The battery pack lies loose on the rover's floor plate and needs one piece to hold it in every direction, even when the rover is turned over on the bench.

Pack: 70 mm along the rover, 132 mm across, 35 mm high, 650 g, in a soft shrink sleeve. A foam pad on top, 30 mm wide and 6 mm thick, should work squeezed to 4 mm. The pack's leads, 3 mm thick, leave its front face 30 and 50 mm to one side of the pack's centre line.

Floor: M3 screws come up through it on that centre line, 46 mm ahead of and behind the pack's middle.

Room: 45 mm above the floor, and 76 mm either side of the pack's middle.

Two a year; the pack is changed by one person with a hex key and a spanner.

Turned over, the pack pulls with only 0.65 × 9.81 = 6.4 N, so the job is to enclose it rather than to be strong. One cross of 1.5 mm 5052-H32 does it: laser cut, then folded.

The 30 mm strip becomes a hat over the pack. Its legs stand 0.25 mm clear of the front and rear faces, and its feet reach out to the floor screws. At 30 mm wide the leg passes the nearest lead by 13.5 mm. The inside of the top is 39 mm above the floor, which squeezes the pad to 4 mm over the 35 mm pack.

The strip alone would let the pack slide sideways. Two arms, 20 mm wide, therefore run across the top and turn down over the pack's ends, overlapping them by 13 mm. These tabs are folded first, while the cross is still flat.

The screw holes are 3.8 mm, because two bends on each side add their scatter.

The tabs pass 13 mm down the pack's soft sleeve each time the strap goes on, where a burr or a square corner can cut through to the cells. The two lower corners of each tab are therefore cut to a radius of 3 mm, and before the cross is folded, all its edges are deburred and rounded to about 0.5 mm.

CAD program (build123d, mm):

```python
"""Battery strap."""

from functools import cache
from build123d import *

SHEET_T, BEND_R = 1.5, 1.5
BATTERY = (70, 132, 35)
STRAP_W = 30
STRAP_FOOT = 16
PAD_SQUEEZED = 4
STRAP_ARM_W, STRAP_TAB_H = 20, 18  # the strap's arms turn down over both ends of the pack
TAB_CORNER_R = 3  # spares the pack's soft sleeve
STRAP_SCREW_X = BATTERY[0] / 2 + 11
UP = (0, 0, 1)
ON_FLOOR = (Align.CENTER, Align.CENTER, Align.MIN)


def folded(centre_line, plane):
    """The section of a bent sheet."""
    with BuildSketch(plane) as sketch:
        with BuildLine():
            FilletPolyline(*centre_line, radius=BEND_R + SHEET_T / 2)
        trace(line_width=SHEET_T)
    return sketch.sketch


def drill(at, along, d, depth, lead=0):
    """A hole, with a 90 degree lead-in or countersink."""
    with Locations(Plane(at, z_dir=along)):
        Cylinder(d / 2, depth, align=ON_FLOOR, mode=Mode.SUBTRACT)
        if lead:
            Cone(d / 2 + lead, d / 2, lead, align=ON_FLOOR, mode=Mode.SUBTRACT)


def both_halves(right):
    return right + [(-x, y) for x, y in reversed(right)]


FLANK_HOLE_D = 3.8  # room for the scatter of two bends
STRAP_TOP = BATTERY[2] + PAD_SQUEEZED + SHEET_T / 2
STRAP_LINE = both_halves([(BATTERY[0] / 2 + 2 + STRAP_FOOT, SHEET_T / 2), (BATTERY[0] / 2 + 1, SHEET_T / 2), (BATTERY[0] / 2 + 1, STRAP_TOP)])
STRAP_ARM_LINE = both_halves([(BATTERY[1] / 2 + 1.5, STRAP_TOP - STRAP_TAB_H), (BATTERY[1] / 2 + 1.5, STRAP_TOP)])


@cache
def make_battery_strap():
    """All its edges are deburred and rounded to about 0.5 before it is folded."""
    tab_end = STRAP_TOP - STRAP_TAB_H
    with BuildPart() as strap:
        extrude(folded(STRAP_LINE, Plane.XZ), STRAP_W / 2, both=True)
        extrude(folded(STRAP_ARM_LINE, Plane.YZ), STRAP_ARM_W / 2, both=True)
        tab_edges = strap.edges().filter_by_position(Axis.Z, tab_end - 0.1, tab_end + 0.1).group_by(Axis.X)
        fillet(tab_edges[0] + tab_edges[-1], TAB_CORNER_R)
        for side in (-1, 1):
            drill((side * STRAP_SCREW_X, 0, 0), UP, FLANK_HOLE_D, SHEET_T)
    return strap.part


result = make_battery_strap()
```
